- Tells a lifting arm that an open disc tray lies below it, by moving in a light gate. No spring or power.
- Datum: the arm's underside, on the picker's axis; x toward the tip, z up. The feeler works in one upright plane.
- Pivot: a fixed 4.96 mm journal, 2.4 long, at (−52, 11).
- Circuit board's top at z 5.6. The gate at x −70 has a 3 mm gap, open from z 6.6 to its top at 10.4.
- The arm's floor, z 0 to 2.5, has a slot 2.7 wide from x −94 to −75.
- With the arm lowered, the tray's rim reaches x −77.9 at z −5.2.
- At the arm's lowest point a rail lies below z −13.2, from x −83 toward the tip.
- Yearly need: 1,500.

A flat lever can do all of this, so it is laser-cut from 2 mm acetal sheet. Acetal runs dry on the steel journal, and 2 mm fits both the gate and the floor's slot. The sheet must be pigmented so that it stops the gate's infrared light; natural acetal this thin lets part of it through.

- **Bar:** it runs back from a 5.2 mm pivot hole to a leg at x −89. At rest a heel stands on the board, and the bar hangs in the gate down to z 8.5.
- **Cam:** it juts from the leg to x −75.5, just over the tray's rim. The rim lifts its tip by 3.3 mm, which turns the lever nearly 8°. At the gate, 18 mm from the pivot, this gives 2.4 mm, and the bar clears the top at 10.4.
- **Underside:** the cam slopes down toward the leg and stays more than 1 mm above the rail. The leg passes outside the rail and runs on to z −20.
- **Return:** the leg hangs 37 mm from the pivot, so its weight brings the lever back.

The part in build123d (millimetres):

```python
"""Tray feeler. x and z are the arm's; y = 0 is the middle of the lever's thickness, 8.7 to the +y side of the picker's axis."""

from build123d import *

BOARD_T = 1.6
LEVER_T = 2
FEELER_PIVOT = (-52, 11)
TRAY_FEELER_X = -89
TRAY_CAM_X = -75.5
ARM_STANDOFF = 4
ARM_BOARD_TOP = ARM_STANDOFF + BOARD_T


def front(y):
    """Sketch plane with x and z; it faces forward."""
    return Plane.XZ.offset(-y)


def outline(*points, mode=Mode.ADD):
    """A polygon in the open sketch, whichever way round its corners are given."""
    turn = sum(a[0] * b[1] - a[1] * b[0] for a, b in zip(points, points[1:] + points[:1]))
    Polygon(*(points if turn > 0 else points[::-1]), align=None, mode=mode)


def feeler(corners):
    """A flat lever on the feeler axle; its heel rests on the arm board, and its body lies in a light gate."""
    with BuildPart() as lever:
        with BuildSketch(front(0)) as shape:
            outline(*corners)
            fillet(shape.vertices(), 0.7)
            with Locations(FEELER_PIVOT):
                Circle(4.7)
                Circle(2.6, mode=Mode.SUBTRACT)
        extrude(amount=LEVER_T / 2, both=True)
    return lever.part


LEVER_LOW, LEVER_HIGH = ARM_BOARD_TOP + 2.9, FEELER_PIVOT[1] + 2

x, heel = TRAY_FEELER_X, FEELER_PIVOT[0] - 13

result = feeler([(FEELER_PIVOT[0], LEVER_LOW), (heel + 2, LEVER_LOW), (heel + 1.5, ARM_BOARD_TOP), (heel - 1.5, ARM_BOARD_TOP), (heel - 2, LEVER_LOW), (x + 2, LEVER_LOW),
               (x + 2, -5), (TRAY_CAM_X, -6.5), (TRAY_CAM_X, -8.5), (x + 2, -13.5), (x + 2, -17.5), (x + 4, -17.5), (x + 4, -20), (x - 2, -20), (x - 2, LEVER_HIGH), (FEELER_PIVOT[0], LEVER_HIGH)])
```
